This piece closes the front of a robot's left hip and carries the front bearings of two level shafts. Measured from the upright swing axis and from the base plate's top, the leg's 3 mm pin lies 10 mm outward at height 6.5, and the lift crank's 2.98 mm journal 25 mm inward at height 7; both run in flanged bushes of 4.5 mm outside, whose flanges bear 2.55 and 6.7 mm ahead of the leg's mid-plane. The bracket behind meets it at 2.55 mm, with 2 mm dowels 1.5 mm outward at height 6.8 and 10.5 inward at 4.1, standing out 2.5 mm, and holes for 2.2 mm tapping screws 7 and 14 mm inward at 4.1; a rod moves between the shafts up to 3.4 mm ahead of the mid-plane, and a blocked leg loads these bushes with 210 and 130 N along it. The rod's pin in the leg's lever stands out to 3.8 mm, and the crank turns within 7.8 mm of its journal's axis, up to 5.7 mm ahead. Round the swing axis the bracket has a bearing boss 10.2 mm across, up to height 4.6. The hip swings 25 degrees either way over the base plate, whose edge lies 1.2 mm outward here, with a lobe to 4.2 mm under the axis. Indoor use, 180 a year.

The two bushes must line up with their partners in the bracket, so everything is referred to the joint face and the two dowels. The cover is printed in PETG on that face, nearly solid, and both bush seats and the dowel holes are reamed in one jig.

Round the leg's pin it is half a ball of 9.5 mm radius, whose bush presses its seat, less the 0.3 mm lead-in, with 210 / (4.5 x 1.95) = 24 MPa. From there a plate about 4 mm thick runs inward along the joint face, and from it an arm 2.6 mm thick reaches on to the crank's bush. The arm lies along the rod, so the 130 N mostly pulls or pushes it lengthwise. Beside the bush it has (8.8 - 4.5) x 2.6 mm less its chamfers, about 10 mm², or 13 MPa. A web ties the arm back to the cover, because the arm stands further forward than the joint.

A stepped recess, cut to 4.1 mm ahead of the mid-plane, leaves the rod 0.7 mm of room and its pin 0.3 mm. Two pockets take the screws' heads.

The model, in build123d:

```python
"""Left hip cover.

x points outward from the swing axis, y rearward from the leg's mid-plane, and z up, with the base plate's top at 44.5.
The carrier is the bracket behind the cover.
"""

import math
from build123d import *

BASE_TOP = 44.5
LINK_T = 3.42
PRESS = 0.03
HIP_Z, HIP_OFFSET, HIP_R = 51, 10, 9.5
BEARING_683, BUSH = (3, 7, 3), (3, 4.5, 3, 7.5, 0.75)  # bush: bore, outside, length, flange, its thickness
BUSH_SEAT = 3.5
HIP_GAP = LINK_T / 2 + BUSH[4] + 0.09  # from the leg's mid-plane to the joint face
LIFT_SERVO = (-25, 51.5)
CRANK_WEB = 2.3
CRANK_PLAY = 0.25
ROD_BUSH_L = 1.7
HORN_Y = -LINK_T / 2  # the lift crank's rear end
COVER_ARM_Y, COVER_ARM_T, COVER_ARM_R = HORN_Y - ROD_BUSH_L - CRANK_WEB - CRANK_PLAY - BUSH[4], 2.6, 4.4  # carries the crank's bush
CARRIER_BOTTOM = BASE_TOP + 0.6
CARRIER_ROOF = 59.8
LOBE_R = 4.2
COVER_SCREWS, COVER_SCREW_Z, COVER_Y = (-7, -14), 48.6, -6.5
COVER_DOWELS = [(1.5, 51.3), (-10.5, COVER_SCREW_Z)]
COVER_DOWEL_D = 2
COVER_DOWEL_OUT = 2.5
DOWEL_PAD_X = -5
DOWEL_PAD_TOP = 53.6
LEAD_IN = 0.3  # chamfer at the mouth of a seat


def polar(radius, angle, about=(0, 0)):
    return about[0] + radius * math.cos(math.radians(angle)), about[1] + radius * math.sin(math.radians(angle))


def heading(a, b):
    return math.degrees(math.atan2(b[1] - a[1], b[0] - a[0]))


def belt_arcs(circles):
    """Arcs (start, middle, end) of a belt laid anticlockwise round circles; a negative radius is an inside curve."""
    ways = []
    for (a, ra), (b, rb) in zip(circles, circles[1:] + circles[:1]):
        lean = (rb - ra) / math.dist(a, b)
        ways.append(heading(a, b) - (math.copysign(90, lean) if abs(lean) > 1 - 1e-9 else math.degrees(math.asin(lean))))
    arcs = []
    for (centre, r), start, end in zip(circles, ways[-1:] + ways, ways):
        sweep = (end - start) % 360 if r > 0 else -((start - end) % 360)
        arcs.append([polar(r, start + sweep * k / 2 - 90, centre) for k in range(3)])
    return arcs


def belt(circles):
    arcs = belt_arcs(circles)
    edges = [Edge.make_three_point_arc(*arc) for arc in arcs]
    edges += [Edge.make_line(a[2], b[0]) for a, b in zip(arcs, arcs[1:] + arcs[:1]) if math.dist(a[2], b[0]) > 1e-5]
    return Face(Wire(edges))


def block(x0, x1, y0, y1, z0, z1):
    return Solid.make_box(abs(x1 - x0), abs(y1 - y0), abs(z1 - z0), Plane((min(x0, x1), min(y0, y1), min(z0, z1))))


def rod(d, start, end):
    way = Vector(end) - Vector(start)
    return Solid.make_cylinder(d / 2, way.length, Plane(start, z_dir=way))


def seat(d, mouth, floor, both=False):
    """A bore with a lead-in at its mouth, or at both ends."""
    deep, r = math.dist(mouth, floor), d / 2
    far = [(r, deep - LEAD_IN), (r + LEAD_IN, deep)] if both else [(r, deep)]
    return Plane(mouth, z_dir=Vector(floor) - Vector(mouth)).location * turned([(0, 0), (r + LEAD_IN, 0), (r, LEAD_IN), *far, (0, deep)])


def turned(points):
    """A solid of revolution about z from its half section (r, z)."""
    with BuildPart() as piece:
        with BuildSketch(Plane.XZ):
            Polygon(*points, align=None)
        revolve(axis=Axis.Z)
    return piece.part


def hip_cheek(side):
    """Half of the hip ball, relieved over the base's lobe."""
    with BuildPart() as cheek:
        with Locations((HIP_OFFSET, 0, HIP_Z)):
            Sphere(HIP_R, rotation=(90, 0, 0))
        add(block(0, 20, side * HIP_GAP, side * 10, 40, 62), mode=Mode.INTERSECT)
        add(rod(2 * LOBE_R + 2, (0, 0, 40), (0, 0, CARRIER_BOTTOM)), mode=Mode.SUBTRACT)
    return cheek.part


def bush_seat(side):
    return seat(BUSH[1] - PRESS, (HIP_OFFSET, side * HIP_GAP, HIP_Z), (HIP_OFFSET, side * (HIP_GAP + BUSH_SEAT), HIP_Z))


def dowel_seats(d, deep):
    """The holes for the cover's dowels, from the joint face into the carrier, or with a negative depth into the cover."""
    return [seat(d, (x, -HIP_GAP, z), (x, deep - HIP_GAP, z)) for x, z in COVER_DOWELS]


rod_y = HORN_Y - ROD_BUSH_L - 0.7
(x, z), outer_y = LIFT_SERVO, COVER_ARM_Y - COVER_ARM_T
near_x, far_x = COVER_SCREWS[0] - 3, COVER_SCREWS[1] - 3
arm = [(LIFT_SERVO, COVER_ARM_R), ((near_x - 1, CARRIER_BOTTOM + 1.6), 1), ((near_x - 1, CARRIER_ROOF - 4.1), 1)]
with BuildPart() as cover:
    add(hip_cheek(-1))
    add(block(COVER_SCREWS[1] - 3, 7, COVER_Y, -HIP_GAP, CARRIER_BOTTOM + 0.5, CARRIER_ROOF - 3))
    add(Solid.extrude(Plane.XZ.offset(-COVER_ARM_Y) * belt(arm), (0, -COVER_ARM_T, 0)))
    chamfer([e for e in cover.edges() if abs(e.center().Y - outer_y) < 0.01], 0.9)
    with BuildSketch(Plane.XY.offset(CARRIER_BOTTOM + 1.3)):  # joins the arm to the cover
        Polygon((far_x, COVER_Y + 1), (far_x, outer_y + 1), (near_x, outer_y + 1), (near_x + 4, COVER_Y), (near_x + 4, COVER_Y + 1), align=None)
    extrude(amount=CARRIER_ROOF - CARRIER_BOTTOM - 5.1, dir=(0, 0, 1))
    add(seat(BUSH[1] - PRESS, (x, COVER_ARM_Y, z), (x, outer_y, z)), mode=Mode.SUBTRACT)
    add([block(at - 2.4, at + 2.4, outer_y - 1, COVER_Y, 40, COVER_SCREW_Z + 2.4) for at in COVER_SCREWS], mode=Mode.SUBTRACT)  # the screws' heads
    add(rod(BEARING_683[1] + 3.6, (0, 0, 40), (0, 0, CARRIER_BOTTOM + BEARING_683[2] + 1.2)), mode=Mode.SUBTRACT)
    add([block(x0, x1, rod_y, 0, z, 62) for x0, x1, z in ((-20, DOWEL_PAD_X, HIP_Z + 1), (-20, 3, DOWEL_PAD_TOP), (0, 17, HIP_Z + 3.6))], mode=Mode.SUBTRACT)  # the rod's way
    add([bush_seat(-1), *dowel_seats(COVER_DOWEL_D + PRESS, -COVER_DOWEL_OUT - 0.3)], mode=Mode.SUBTRACT)
    add([rod(2.4, (x, -10, COVER_SCREW_Z), (x, 0, COVER_SCREW_Z)) for x in COVER_SCREWS], mode=Mode.SUBTRACT)

result = cover.part
```
